Two thin steel side panels carry the fan housing of a workshop extractor. Alone they would sway sideways like a hinged portal. Design the brace between them.

The panels are parallel, with 388 mm between their inner faces. Each has two 9 mm holes for M8 bolts, 136 mm apart on its centreline, which leans 13.5 degrees from upright in the panel's own plane. The panels' edges have inward lips, 182 mm apart.

Take a 100 N sideways shove on the housing, 643 mm above the panels' lower bolts. If the panels act as hinged at top and bottom, each end of the brace must resist 50 N x 643 mm = 32 Nm. The spanner has to reach the nuts from inside. One per machine, 4,000 a year, dry indoor use.

To resist 32 Nm at each end, the brace must be deep in the direction of the bolt line. I make it an upright plate, 388 mm long and 180 mm deep, which leans with the panels. The bolts, 136 mm apart, then carry 32,000 / 136 = 235 N each.

It is 2 mm DC01 sheet, laser cut, folded and powder coated. All four edges are folded the same way, to 30 mm. The end flanges take the bolts through 9 mm holes at mid-depth, and the long flanges keep the thin web from buckling. The flanges stop short of the corners, so they fold without meeting, and the open side leaves room for a spanner.

The bolts pull on the end flanges 15 mm from the web's outer face, so the flanges try to unfold. Their corners are the weak spot in a hard blow.

The model, in OpenSCAD:

```openscad
// Cross plate, drawn lying on its web: x runs from panel to panel, y along the bolt line, z from the web's outer face.

$fn = 96;

TUBE_D = 22;
RAIL_Y = 183;
CROSS_W = 180;
CROSS_DEEP = 30;
CROSS_BOLTS = 68;
CROSS_T = 2;
PANEL_Y = RAIL_Y + TUBE_D / 2;

eps = 0.1;

// A rectangle standing on y = 0 with its two lower corners rounded.
module round_bottom(width, height, r) {
    hull() {
        for (s = [-1, 1])
            translate([s * (width / 2 - r), r]) circle(r);
        translate([-width / 2, r]) square([width, height - r]);
    }
}

// A flange seen from its side, with its two upper corners rounded.
module flange_outline(length, r) {
    hull() {
        for (s = [-1, 1])
            translate([s * (length / 2 - r), CROSS_DEEP - r]) circle(r);
        translate([-length / 2, -eps]) square([length, CROSS_DEEP / 2]);
    }
}

// A plate with its two edges along x folded up.
module channel(length, width) {
    intersection() {
        rotate([90, 0, 90])
            linear_extrude(length + 2 * eps, center = true)
                difference() {
                    round_bottom(width, CROSS_DEEP, 2 * CROSS_T);
                    translate([0, CROSS_T])
                        round_bottom(width - 2 * CROSS_T, CROSS_DEEP, CROSS_T);
                }
        rotate([90, 0, 0])
            linear_extrude(width + 2 * eps, center = true)
                flange_outline(length, 3);
    }
}

module cross_plate() {
    x = PANEL_Y - 2 * CROSS_T;
    y = CROSS_W / 2 - 2 * CROSS_T;

    difference() {
        union() {
            // web
            translate([-x, -y, 0]) cube([2 * x, 2 * y, CROSS_T]);
            // sides
            channel(2 * (x - 2), CROSS_W);
            // ends
            rotate([0, 0, 90]) channel(2 * (y - 2), 2 * PANEL_Y);
        }
        // holes
        for (s = [-1, 1])
            translate([0, s * CROSS_BOLTS, CROSS_DEEP / 2])
                rotate([0, 90, 0])
                    cylinder(h = 2 * (PANEL_Y + 1), d = 9, center = true);
    }
}

cross_plate();
```
